- Two doors shut on this part from either side of a middle post. It holds their magnets and carries the switches that tell whether they are shut.
- Datum: the centre of the post's rear face at the doors' mid-height. The post is 60 mm wide, with upright 8 mm T-slots at 15 mm to either side.
- Each door brings a pot magnet of 18 mm diameter, with a coded chip in its middle. It stops level with the post's rear face, 58 mm to the left or right.
- Behind each magnet a switch with an M12 x 1 body points at the chip. The magnet must bear all round it.
- A magnet holds with 30 N, which is also the pull when a door is opened.
- Inside a warm, dry machine; 40 a year.

The magnets must hold on the strike itself, so it has to be steel. They stop level with the post's rear face, so a flat plate screwed to that face is already in the right plane and needs no bend.

I cut it by laser from 3.04 mm S235. It is 142 mm wide, which leaves 4 mm of steel beyond each magnet. Over the post it is 48 mm high, with room for two M5 screws 30 mm apart in one slot. Toward the ends it narrows to 24 mm, still more than the magnet's 18.

Each arm stands out 28 mm from the post to the magnet's centre. The pull bends it there with 30 x 28 / 71 = 12 MPa, so it stays straight.

The M12 x 1 threads go straight into the plate. Each switch can then be set just under the surface, where the magnet bears on steel and not on the switch. Powder coat covers all but the threads.

CAD program (CadQuery, mm):

```python
"""Front strike."""

import cadquery as cq

SKIN = 3.04
CLEAR = {3: 3.4, 4: 4.5, 5: 5.5, 6: 6.6, 8: 9}
BOTH = (-1, 1)

FRAME_X = 992
GRID = 30
POST = 2 * GRID
OUTER_SLOT = GRID / 2
INNER_X = FRAME_X - POST
FRONT_DOOR = 891
LOCK_STILE = 17
SWITCH_THREAD = 12

front_strike_holes = [(OUTER_SLOT, s * GRID / 2) for s in BOTH]

u = INNER_X - FRONT_DOOR + LOCK_STILE
half = [(GRID - 4, -24), (u + 13, -12), (u + 13, 12), (GRID - 4, 24)]

result = (
    cq.Workplane("XY")
    .polyline(half + [(-x, -y) for x, y in half])
    .close()
    .extrude(SKIN)
    .edges("|Z")
    .fillet(4)
    .faces(">Z")
    .workplane(origin=(0, 0, SKIN))
    .pushPoints(front_strike_holes)
    .hole(CLEAR[5])
    .faces(">Z")
    .workplane(origin=(0, 0, SKIN))
    .pushPoints([(s * u, 0) for s in BOTH])
    .hole(SWITCH_THREAD)
)
```
